- Closes the left front side of a quadcopter's electronics bay against grass. 3,000 a year, used in sunlight.
- Datum: rotor-square centre, x aft, left is -y; z from the lower deck's top face, mm.
- Lower deck: z -3 to 0. Upper deck: z 25 to 27.
- Lower deck's edge is at y -17.8 from x -91 to -45, and swells to -23.5 near x -96. Upper deck's edge swells to -21.8 near x -101, is at -17.9 from x -94 to -61, then -25 behind x -55.
- Standoffs 5 across at (-101, -18) and (-34, -20) are free to carry it. On the second, a rear cover's eye takes z 21 to 23, from x -38.6 aft and out to y -24.6; it is fitted first.
- The rear cover starts at x -28.8 above z 10.3, and at x -32.5 lower down.
- A camera screw, head 3.8 across at x -108.5, z 13, must be reached from the side.
- Ahead of x -84 a camera cheek stands between the decks, at y -11.25 to -13.75.
- Behind x -45 the lower deck runs out sideways over an arm.
- It should come off without its own screws.

ASA stands sunlight, and moulding gives a thin shell that follows both deck edges. The wall is 1.5 mm, thinning to about 1.2 mm where the facets slope most, with 0.5 mm recesses as relief on the outside.

Three eyes slide down the standoffs: two on the front one, at the top and bottom, and one at the top of the rear one. Their 5.5 mm holes leave 0.25 mm all round. The upper deck then traps them, so no screws are needed. The eyes are 2 mm thick and thin toward their tips for release; their holes lie across the mould's opening and need slides.

The facets widen from the narrow waist to 26.7 mm at the upper deck. A notch at the nose exposes the camera screw, with about 3 mm from its centre to the nearest edge. At the lower rear corner the deck runs out over the arm. A wall cut away there would leave an opening about 20 mm long and 10 mm high above the deck, and grass would get in, so the wall is carried down. Ahead of x -45 it keeps to the waist and runs down past the deck's edge, as it does further forward. Behind that it stands 0.5 mm above the deck and follows the deck's edge outward, until at x -39 its inner face is at y -25.2, in line with the wall above, and then goes straight on to the rear cover. So it passes outside the rear standoff, and slides down 0.6 mm clear of the rear cover's eye. The shell stops 0.2 mm short of the rear cover.

The part in FreeCAD (millimetres):

```python
"""Left front cover. Here z = 0 is the ground, 18 mm under the lower deck's top face; x and y are as in the brief. Drawn on the right side (+y) and mirrored at the end."""

import FreeCAD as App
import Part
from FreeCAD import Vector

BUMPER_H = 5
CLAMP_T = 3
ARM_T = 7
DECK_T = 3
BAY = 25
TOP_T = 2
CLAMP_Z = BUMPER_H
ARM_Z = CLAMP_Z + CLAMP_T
DECK_Z = ARM_Z + ARM_T
BAY_Z = DECK_Z + DECK_T
TOP_Z = BAY_Z + BAY
ROOF_Z = TOP_Z + TOP_T
STANDOFF_D = 5
NOSE_POST, MID_POST = (-101, 18), (34, 20)
FRONT_POST = (-MID_POST[0], MID_POST[1])
COVER_WALL, RECESS, COVER_INNER_Y = 1.5, 0.5, 14.2
FLANK = [(-84, 19.6), (-83, 20.4), (-78, 20.4), (-77, 19.6)]
CHIN = [(-113, 9), (-112.3, 17.3), (-104, 22.8), (-98, 25.2), (-94, 25.2), (-90, 19.6)]
BROW = [(-108.6, 9), (-107.7, 19.5), (-103.5, 23.5), (-100.5, 23.5), (-98, 23.5), (-94, 19.6)]
NARROW = [(-55.5, 19.6), (-52, 20.2), (-44.5, 20.2), (-39.8, 26.7), (-20, 26.7)]  # swings out with the deck's edge, and passes outside the rear standoff
WIDE = [(-62, 19.6), (-56, 26.7), (-44.5, 26.7), (-39.8, 26.7), (-20, 26.7)]
FRONT_ROWS = [(6, CHIN + FLANK + NARROW), (19, CHIN + FLANK + NARROW), (28, CHIN + FLANK + WIDE), (35, BROW + FLANK + WIDE), (54, BROW + FLANK + WIDE)]
FRONT_SIDE = [(-115, DECK_Z), (-45, DECK_Z), (-45, BAY_Z + 0.5), (-32.7, BAY_Z + 0.5), (-32.7, 26.7), (-29, 28.5), (-29, ROOF_Z), (-115, ROOF_Z), (-115, 39.5), (-107.5, 37.5), (-102.5, 31.5), (-111, 25.5), (-115, 25.5)]
FRONT_RECESSES = [[(-58.5, 42), (-58.5, 29), (-53, 31)], [(-54.5, 43.5), (-39, 43.5), (-37, 33.5), (-46, 33.5)], [(-110, 23.5), (-110, 17), (-100, 17), (-100, 19)],
                  [(-97.3, 28.5), (-94.5, 28.5), (-94.5, 32), (-97.3, 32)], [(-87.5, 17), (-85, 17), (-85, 28.5), (-87.5, 28.5)]]
EYE_T, EYE_W, EYE_REACH, EYE_D = 2, 8.6, 4, STANDOFF_D + 0.5  # eyes round the standoffs
EYE_TOP, EYE_LOW = TOP_Z - EYE_T / 2, BAY_Z + EYE_T / 2
FRONT_EYES = [(NOSE_POST, EYE_TOP), (NOSE_POST, EYE_LOW), (FRONT_POST, EYE_TOP)]


def outline(points):
    """A closed polygon."""
    return Part.makePolygon([*points, points[0]])


def inset(line, by):
    """A plan line moved inward, toward the middle of the aircraft, with mitred corners."""
    normals = [Vector(b[1] - a[1], a[0] - b[0], 0).normalize() for a, b in zip(line, line[1:])]
    mitres = [(p + q) * (1 / (1 + p.dot(q))) for p, q in zip([normals[0], *normals], [*normals, normals[-1]])]
    return [(x + by * m.x, y + by * m.y) for (x, y), m in zip(line, mitres)]


def faceted(rows, by=0.0):
    """All that lies inside a cover's facets, or inside a surface that far under them."""
    lines = [(z, inset(line, by)) for z, line in rows]
    wires = [outline([Vector(x, y, z) for x, y in [*line, (line[-1][0], by), (line[0][0], by)]]) for z, line in lines]
    return Part.makeLoft(wires, True, True)


def side_view(points, radius=0.0):
    """An outline (x, z) drawn out across the right half of the aircraft, with its corners rounded."""
    wire = outline([Vector(x, COVER_INNER_Y, z) for x, z in points])
    solid = Part.Face(wire).extrude(Vector(0, 30, 0))
    if radius:
        solid = solid.makeFillet(radius, [e for e in solid.Edges if e.BoundBox.YLength > 29])
    return solid


def cover_skin(rows, recesses=()):
    skin = faceted(rows)
    for recess in recesses:
        skin = skin.cut(side_view(recess, 0.5).cut(faceted(rows, RECESS)))
    return skin.removeSplitter()


def eye_section(x, y, z, width, thickness):
    """A rectangle across y, centred on (x, z)."""
    w, t = width / 2, thickness / 2
    return outline([Vector(x - w, y, z - t), Vector(x + w, y, z - t), Vector(x + w, y, z + t), Vector(x - w, y, z + t)])


lugs = []
for (x, y), z in FRONT_EYES:
    root = eye_section(x, y + 8, z, EYE_W + 0.6, EYE_T)
    tip = eye_section(x, y - EYE_REACH, z, EYE_W, EYE_T - 0.3)
    lugs.append(Part.makeLoft([root, tip], True))

cover = cover_skin(FRONT_ROWS, FRONT_RECESSES)
cover = cover.common(side_view(FRONT_SIDE))
cover = cover.cut(faceted(FRONT_ROWS, COVER_WALL)).removeSplitter()
lug_room = faceted(FRONT_ROWS, COVER_WALL - 0.3)
cover = cover.multiFuse([lug.common(lug_room) for lug in lugs]).removeSplitter()
for (x, y), z in FRONT_EYES:
    height = EYE_T + 0.2
    cover = cover.cut(Part.makeCylinder(EYE_D / 2, height, Vector(x, y, z - height / 2)))
cover = cover.removeSplitter()

result = cover.mirror(Vector(0, 0, 0), Vector(0, 1, 0))
Part.show(result)
```
